- Covers the collision sensor of a welding torch. When the torch hits something, the sensor's stem tilts, and the cover must follow and spring back.
- Datum: the sensor's mounting face, distances toward the torch.
- Sensor: a fixed body 80 mm across to 17 mm, then 66 mm across to 25 mm.
- The tilting stem is 34 mm across to 103 mm, then has a 22 mm thread. A nut 27 mm across comes down on it to 105 mm.
- Keep out spatter, dust and water jets (IP56), at 0 to 45 °C, with radiant heat from the arc.
- It must come off with ordinary hand tools when the torch is serviced.
- 1,000 a year.

The cover has to bend, seal at both ends and stand sparks. Chloroprene rubber does this and does not readily keep burning. It is pressed in a mould, since the shape is hollow with one wide mouth.

The wall is 2.2 mm, but 2.6 mm in the cuff and about 1.85 mm on the steeper flanks of the folds. A cuff 16 mm long grips the 80 mm body with slight stretch and takes a 12 mm hose clip. Next to it are shallow folds, where the stem's tilt is taken up; they clear the 66 mm part by more than 2 mm. From there the boot tapers to 46 mm across, still clear of the stem.

The far end closes to a 21.8 mm hole. The nut pinches this 2.2 mm wall against the stem's shoulder, which seals it without another clip.

The folds are only about 1.4 mm deep. The rubber stretches some 3% as the mould's plug is drawn out through the wide mouth, so the plug can be one solid piece.

CAD program (CadQuery, mm):

```python
"""Torch boot. A rubber bellows, which lets the neck's socket tilt in the collision sensor.

z = 0 is the wide rim, 1 mm from the sensor's mounting face (MOUNT_END), and z runs toward the torch.
"""

import cadquery as cq

MOUNT_END = -145
SENSOR_END = -162
BOOT_END = -250
SENSOR_D, CUFF_D, BOOT_WALL = 80, 85, 2.2


def half_section(points):
    """A half section (r, z) or (r, z, corner radius), to be revolved about z."""
    corners = [(p[0], p[1]) for p in points]
    sketch = cq.Sketch().polygon([*corners, corners[0]])
    for r, z, radius in (p for p in points if len(p) == 3):
        sketch = sketch.reset().vertices(cq.selectors.NearestToPointSelector((r, z, 0))).fillet(radius)
    return sketch.reset()


BOOT_Z = MOUNT_END - 1
BOOT_L, CUFF_L = BOOT_Z - BOOT_END, BOOT_Z - SENSOR_END
FOLDS = [(39.6 - 0.35 * k - 1.4 * (k % 2), CUFF_L + 5 + 2.7 * k) for k in range(7)]
BOOT_OUTSIDE = [(CUFF_D / 2, 0), (CUFF_D / 2 - 0.2, CUFF_L + 1), *FOLDS, (24, 74, 30), (23, BOOT_L, 2), (10.9, BOOT_L)]
BOOT_INSIDE = [(11, BOOT_L - BOOT_WALL), (23 - BOOT_WALL, BOOT_L - BOOT_WALL), (24 - BOOT_WALL, 73.5, 30), *((r - BOOT_WALL, z) for r, z in FOLDS[::-1]),
               (SENSOR_D / 2 - 0.3, CUFF_L), (SENSOR_D / 2 - 0.1, 0)]

boot = (
    cq.Workplane("XZ")
    .placeSketch(half_section(BOOT_OUTSIDE + BOOT_INSIDE))
    .revolve(360, (0, 0, 0), (0, 1, 0))
)

result = boot
```
